Gate and cathode signals enter a power module through push-on tabs. One tab joins a plug outside to a thin wire inside.

Measured down from the tip:
- Outside: quick-connect receptacle for 2.8 × 0.8 mm (IEC 61210), whose dimple latches 3 mm from the tip.
- From 7.7 to 11.2 mm: a plastic holder moulded round the tab, 7.8 mm long in the direction of the tab's width.
- From 15.2 mm: silicone gel. The soldered joint with an AWG 26 wire must lie in it.
- Force: 53 N on or off, without shifting in the plastic.
- Current: 150 mA pulses.
- Number: 200,000 a year.

At 200,000 a year this is a job for a fast blanking die and brass strip, which is springy enough to take the plug and solders well once tinned. The strip is 0.76 mm, so that the tin brings it up towards the nominal 0.8 mm.

The receptacle sets the top: 2.8 mm wide, cornered off by 0.6 mm, with a 1.2 mm latch hole 3 mm down. Both faces are coined over the last 1.2 mm to a 0.35 mm tip, a lead-in of about 10°.

In the holder, wings widen the tab to 4.8 mm from 8.9 to 9.9 mm down. They offer 2 × 0.76 = 1.5 mm² each way, so 53 N presses the plastic with 35 MPa. The tail ends at 17.7 mm, and its 1.2 mm eye sits at 16.3 mm, wholly in the gel, where the wire can be hooked in before soldering.

The part in build123d (millimetres):

```python
"""Control tab, drawn flat: its tip is at y = 0, and down is -Y.
TAB_TOP and SEAM_Z are heights in the module, of the tip and of the holder's top."""

from functools import cache
from build123d import *

SEAM_Z = 22
TAB_W = 2.8
TAB_T = 0.76
TAB_TOP = 29.7
TAB_CHAMFER = 0.6
DETENT_D = 1.2
DETENT_DOWN = 3
TIP_T, TIP_L = 0.35, 1.2  # lead-in of 10 degrees, coined on both faces
TAB_L, TAIL_DOWN, TAB_R = 17.7, 16.3, 0.4  # the tail has an eye for its wire
WING_W, WING_H, WING_DOWN = 4.8, 1, TAB_TOP - SEAM_Z + 1.2
TAB_SIDE = [(TAB_W / 2, -TAB_L), (TAB_W / 2, -WING_DOWN - WING_H), (WING_W / 2, -WING_DOWN - WING_H), (WING_W / 2, -WING_DOWN),
            (TAB_W / 2, -WING_DOWN), (TAB_W / 2, -TAB_CHAMFER), (TAB_W / 2 - TAB_CHAMFER, 0)]
TAB_OUTLINE = TAB_SIDE + [(-x, y) for x, y in reversed(TAB_SIDE)]


@cache
def make_tab():
    with BuildPart() as tab:
        with BuildSketch() as flat:
            Polygon(*TAB_OUTLINE, align=None)
            fillet(flat.vertices(), TAB_R)
            with Locations((0, -DETENT_DOWN), (0, -TAIL_DOWN)):
                Circle(DETENT_D / 2, mode=Mode.SUBTRACT)
        extrude(amount=TAB_T / 2, both=True)
        with BuildSketch(Plane.YZ):  # lead-in
            Polygon((0, TIP_T / 2), (0, TAB_T / 2), (-TIP_L, TAB_T / 2), align=None)
            mirror(about=Plane.XZ)
        extrude(amount=TAB_W, both=True, mode=Mode.SUBTRACT)
    return tab.part


result = make_tab()
```
